A robot arm stands on a hollow cast pedestal with wiring inside. This part closes the pedestal from below.

- The opening is 176 mm across, in the floor of a round recess 206 mm across and 3 mm deep.
- Six M4 threads lie in that floor on a 190 mm circle, the first at 30°.
- A seal, 1 mm thick when squeezed, lies between part and floor.
- The recess opens 5 mm above the surface on which the robot stands; nothing may touch that surface, screw heads included.
- It must keep out dust and splashes (IP54) and be earthed through its screws.
- It carries no load except the squeeze of the seal.
- 400 a year.

The plate only has to press a seal and conduct to its screws. I laser-cut it from 1.9 mm DC01 steel and zinc plate it. Zinc stays conductive under a toothed washer, where paint would have to be masked.

It is a plain disc of 204 mm, which leaves 1 mm all round in the recess. Seal and plate together take 1.0 + 1.9 = 2.9 mm of the 3 mm depth, so the plate ends flush. An M4 button head with its washer stands about 2.7 mm below it and stays clear of the floor.

Six 4.5 mm holes match the threads. They leave 4.75 mm of steel to the rim. There is no bend or rib, as nothing loads the middle.

The part in build123d (millimetres):

```python
"""Bottom plate. Its underside lies on z = 0, which is 5.1 mm above the surface on which the robot stands."""

import math
from build123d import *

LEAD_IN = 0.5  # at the mouth of every seat
THIN_SHEET = 1.9
BOTTOM_D = 204
UP = (0, 0, 1)
CLEARANCE = {3: 3.4, 4: 4.5, 5: 5.5, 6: 6.6, 8: 9, 12: 14}


def ring(pcd, count, start=0, x=0, y=0):
    """Points on a bolt circle."""
    turns = (math.radians(start + 360 * k / count) for k in range(count))
    return [(x + pcd / 2 * math.cos(a), y + pcd / 2 * math.sin(a)) for a in turns]


def rounded(rows, inset=0):
    """A face on XY through the corners (x, y) or (x, y, radius); a convex one may be inset."""
    points, bends = [Vector(*row[:2]) for row in rows], []
    for k, row in enumerate(rows):
        a, b = (points[k] - points[k - 1]).normalized(), (points[(k + 1) % len(rows)] - points[k]).normalized()
        half, inward = math.radians(a.get_angle(b)) / 2, (b - a).normalized()
        r = max(row[2] - inset, 1.5 * bool(inset)) if len(row) > 2 else 0
        c = points[k] + inward * (inset / math.cos(half))
        bends.append((c - a * r * math.tan(half), c + inward * r * (1 / math.cos(half) - 1), c + b * r * math.tan(half)))
    edges = []
    for k, (start, middle, end) in enumerate(bends):
        if (start - bends[k - 1][2]).length > 1e-6:
            edges.append(Edge.make_line(bends[k - 1][2], start))
        if (end - start).length > 1e-6:
            edges.append(Edge.make_three_point_arc(start, middle, end))
    face = Face(Wire(edges))
    return face if face.normal_at().Z > 0 else -face


def section(rows, x=0, y=0):
    """A face in the upright plane through (x, y); its corners are (radius, z) or (radius, z, fillet)."""
    return rounded(rows).moved(Location((x, y, 0), (90, 0, 0)))


def disc(d, x=0, y=0):
    return Face(Wire.make_circle(d / 2)).moved(Location((x, y, 0)))


def hole_section(h):
    r, small, deep = h.d / 2, h.drill_d / 2, h.drill_depth
    if h.kind == "sink":
        return [(0, -1), (r + 1, -1), (0, r)]
    mouth = [(0, -0.01), (r + LEAD_IN + 0.01, -0.01), (r, LEAD_IN)] if h.kind == "seat" else [(0, -0.01), (r, -0.01)]
    if h.through or h.kind in ("spot", "pocket", "seat"):
        return [*mouth, (r, h.depth + 0.01 * h.through), (0, h.depth + 0.01 * h.through)]
    step = [(small, h.depth), (small, deep)] if deep > h.depth else []
    return [*mouth, (r, h.depth), *step, (0, deep + small * math.tan(math.radians(20)))]


def drill(*groups):
    """Takes the holes out of the part that is being built."""
    for h in groups:
        cutter = Solid.revolve(section(hole_section(h)), 360, Axis.Z)
        add([cutter.moved(Plane(point, z_dir=h.way).location) for point in h.at], mode=Mode.SUBTRACT)


BOTTOM_SCREWS = ring(190, 6, 30)


def pierced(outline, *holes):
    """An outline less round holes, given as (diameter, points)."""
    return outline.cut(*(disc(d, x, y) for d, points in holes for x, y, *_ in points)).face()


def flat_piece(outline, thickness, *holes):
    with BuildPart() as piece:
        extrude(outline, thickness, UP)
        drill(*holes)
    return piece.part


result = flat_piece(pierced(disc(BOTTOM_D), (CLEARANCE[4], BOTTOM_SCREWS)), THIN_SHEET)
```
